A workshop compressor stores its air in a lying steel tank, which also carries the rest of the machine. We need the closure for its ends.
- The shell is 1522 mm long and 456 mm outside, with a 4 mm wall. The closure is butt-welded to it from outside, over a ring that reaches 10 mm into the closure's 448 mm bore.
- An inspection boss, 80 mm outside, is welded into the centre.
- On one end, a nameplate bridge is cut to fit the upper shoulder and welded on.
- The shell holds 240 l and the tank must hold 265 l, so each closure adds at least 12.5 l.
- With boss and plug it may reach 250 mm beyond the shell.
- The safety valve opens at 10 bar; the water test is at 15 bar. The inside is damp.
- We need 800 a year and have little money for tooling.

The closure is a half ellipsoid, 108 mm high outside, spun from 4 mm vessel steel. A flat disc of that thickness would see 0.75 x 1.0 x (224 / 4)² = 2350 MPa at 10 bar. In the dish the highest membrane stress lies at the rim, where the hoop is compressed: 1.5 x 226 / 4 x (1 - 226² / (2 x 106²)) = -108 MPa at the water test, leaving out local bending and the boss.

The inside holds 10.9 l in the dish and 1.7 l in the straight rim, 12.6 l in all, just over the 12.5 l asked. That rim is 11 mm long, so the ring's 10 mm sit on a cylinder and not on the curve. Wall and bore match the shell's, so the two edges meet flush for the weld.

The central hole is 80.2 mm, a slip fit for the boss. Spinning needs one mandrel and no press dies, which suits 800 a year.

CAD program (FreeCAD, mm):

```python
"""Receiver head."""

import math
import FreeCAD as App
import Part
from FreeCAD import Vector

UP = Vector(0, 0, 1)
TANK_D = 456
TANK_WALL = 4
TANK_R = TANK_D / 2
HEAD_SKIRT, HEAD_RISE = 11, 108
BOSS_D = 80


def dished_end(d, wall, skirt, rise):
    """An elliptical head with its rim on z = 0."""
    solids = []
    for radius, height in ((d / 2, rise), (d / 2 - wall, rise - wall)):
        side, top = Vector(radius, 0, skirt), Vector(0, 0, skirt + height)
        ellipse = Part.Ellipse(side, top, Vector(0, 0, skirt))
        crown = Part.ArcOfEllipse(ellipse, 0, math.pi / 2).toShape()
        lines = Part.makePolygon([top, Vector(0, 0, 0), Vector(radius, 0, 0), side])
        section = Part.Wire([crown] + lines.Edges)
        solids.append(Part.Face(section).revolve(Vector(0, 0, 0), UP, 360))
    outer, inner = solids
    return outer.cut(inner)


head = dished_end(TANK_D, TANK_WALL, HEAD_SKIRT, HEAD_RISE)
head = head.cut(Part.makeCylinder((BOSS_D + 0.2) / 2, TANK_R, Vector(0, 0, 0), UP))

result = head
Part.show(result)
```
